Needed: the middle section of a light stand's three-part column, 10,000 a year, black and light. Heights are from its lower end unless stated.

- It slides in a collar with a 25.55 mm bore, on the mouth of a base tube with a 26.9 mm bore.
- Two half-round guides, 35 mm long, sit round its lower end. Their 5.7 mm pegs enter it from opposite sides at 15 mm. At full height the guides stop at the base tube's mouth.
- A second collar, with a 25.5 mm socket, is pinched onto its upper end. Fully down, this end stands 30 mm above the base tube's mouth. The base tube is closed 775 mm below its mouth.
- The top section's guides, 23.4 mm across, run inside it.
- Travel: at least 600 mm.
- Loads: 80 N along it, from the top of the column, and 8 N m of bending at the lower collar.

The tube has to slide outside and guide inside, so I use drawn 6061-T6 tube of 25.4 mm, anodised black. A 0.85 mm wall gives a 23.7 mm bore, and the top section's guides run in it with 0.3 mm of play.

Fully down, there are 805 mm between the upper end and the base tube's floor. A length of 795 mm leaves 10 mm free. With 35 mm of guide staying in the base tube at the top of the stroke, the travel is 795 - 35 - 30 = 730 mm.

Two opposite 6 mm holes at 15 mm take the guides' pegs with 0.3 mm of play. They are the weakest section. Even if the full 8 N m reached them, the stress would be about 30 MPa, far below the yield of about 276.

Sawing and one drilling jig finish the piece.

CAD program (CadQuery, mm):

```python
"""Middle riser."""

import cadquery as cq

MIDDLE_D = 25.4
MIDDLE_L = 795
OUTER_WALL = 0.85
PEG_Z = 15
PEG_HOLE = 6

# The tube
result = (
    cq.Workplane("XY")
    .circle(MIDDLE_D / 2)
    .circle(MIDDLE_D / 2 - OUTER_WALL)
    .extrude(MIDDLE_L)
)

# The peg hole, through both walls along Y
peg_hole = (
    cq.Workplane("XZ", origin=(0, 0, PEG_Z))
    .circle(PEG_HOLE / 2)
    .extrude(MIDDLE_D, both=True)
)
result = result.cut(peg_hole)
```
